- Parts each terminal from its carrier strip during the crimp, then rises for the next feed.
- Datum: ram's axis; heights from the applicator's underside.
- Carrier: 0.3 mm thick, lying at 33 mm, 11 to 15 mm in front of the axis, moving left to right. The tab to cut is 1.4 mm wide.
- An anvil's front face, 10 mm in front, is the fixed shearing edge.
- A housing guides the cutter in a channel 12 mm wide that ends 19 mm in front. Low down it opens forward, under a roof at 13 mm.
- From above, a leg strikes left of 3.5 mm left of the axis, starting at 37.5 mm and going down 2 mm.
- A return spring, 5.5 mm across and 18 mm long as fitted, stands on the base at 6 mm, 14.5 mm in front; 11 to 15 N.
- The wire crosses above, and the lead leaves to the right.
- Cutting force: 1.4 x 0.3 mm x 300 N/mm² = about 130 N, two million times a year.
- 600 yearly.

The carrier runs through a slot in the cutter's back. As the cutter is struck down, the slot's roof shears the tab against the anvil. The roof slopes down toward the anvil, from 1.0 mm of opening to 0.6, so the cut happens at its edge. The back face runs 0.02 mm from the anvil, a clean gap for 0.3 mm sheet.

D2 is hardened to keep that edge for millions of cuts. The sides are ground to 11.92 mm, and the wire cuts outline, slot and notch.

A toe at the foot, 3 mm long and 4 mm high, meets the housing's roof and stops the spring's lift with the slot level with the strip. The underside then hangs 3 mm above the base, 1 mm more than the stroke.

The top is cut down to 35.3 mm for the wire. The notch has a sloping left flank to lead the wire in and is open to the right for the lead. The part left standing takes the blow.

The spring sits in a 6 mm hole, 15 mm deep, drilled before hardening.

The part in CadQuery (millimetres):

```python
"""Floating cutter."""

import cadquery as cq

RUN = 0.04  # play of a ground sliding face
ROOT = 0.5  # radius in the inside corners of a piece that is quenched
BASE_T = 6
STRIP_Z = 33
CARRIER_Y = (-15, -11)
INSULATION_Y = (-10, -7)
CUTTER_HALF = 6
CUTTER_FRONT = -19
CUTTER_TOP = 37.5
CUTTER_ROOM = 3
CUTTER_TOE = (3, 4)
CUTTER_PLAY = 0.02  # to anvil and housing; it sets the shearing gap
CUTTER_SPRING_Y, CUTTER_SPRING_L, CUTTER_SPRING_HOLE, CORNER_RELIEF = -14.5, 18, 6, 1
TOE_ROOF = BASE_T + CUTTER_ROOM + CUTTER_TOE[1]
NOTCH_Z, NOTCH_X = STRIP_Z + 2.3, (-2.8, -1.2)  # the floor and the left flank of the cutter's notch


def cutter_body():
    """The carrier runs through the slot, whose raked roof shears the terminal off against the anvil."""
    front, back, low = CUTTER_FRONT + CUTTER_PLAY, INSULATION_Y[0] - CUTTER_PLAY, BASE_T + CUTTER_ROOM
    root, toe = CARRIER_Y[0] - 0.5, CUTTER_FRONT - CUTTER_TOE[0]
    half = CUTTER_HALF - RUN
    body = (
        cq.Workplane("YZ")
        .polyline([(toe, low), (back, low), (back, STRIP_Z - 0.1), (root, STRIP_Z - 0.1), (root, STRIP_Z + 0.9), (back, STRIP_Z + 0.5),
                   (back, CUTTER_TOP), (front, CUTTER_TOP), (front, TOE_ROOF), (toe, TOE_ROOF)])
        .close()
        .extrude(half, both=True)
        .edges(cq.selectors.BoxSelector((-1, root - 0.1, STRIP_Z - 0.5), (1, root + 0.1, STRIP_Z + 1.5)))
        .fillet(0.2)
    )
    relief = cq.Workplane("YZ").center(front, TOE_ROOF).circle(CORNER_RELIEF / 2).extrude(half, both=True)
    return body.cut(relief)


def wire_notch():
    """Its flank leads the wire in; it is open to the right, where the crimped lead leaves."""
    right, above = CUTTER_HALF + 1, CUTTER_TOP + 1
    return (
        cq.Workplane("XZ", origin=(0, INSULATION_Y[0], 0))
        .polyline([(NOTCH_X[0], above), (NOTCH_X[0], CUTTER_TOP), (NOTCH_X[1], NOTCH_Z), (right, NOTCH_Z), (right, above)])
        .close()
        .extrude(INSULATION_Y[0] - CUTTER_FRONT)
        .edges("|Y").edges("<Z").edges("<X")
        .fillet(ROOT)
    )


def spring_hole():
    """A blind hole from below, with a rounded corner between wall and floor."""
    return (
        cq.Workplane("XY", origin=(0, CUTTER_SPRING_Y, BASE_T))
        .circle(CUTTER_SPRING_HOLE / 2)
        .extrude(CUTTER_SPRING_L)
        .faces(">Z").edges()
        .fillet(ROOT)
    )


result = cutter_body().cut(wire_notch()).cut(spring_hole())
```
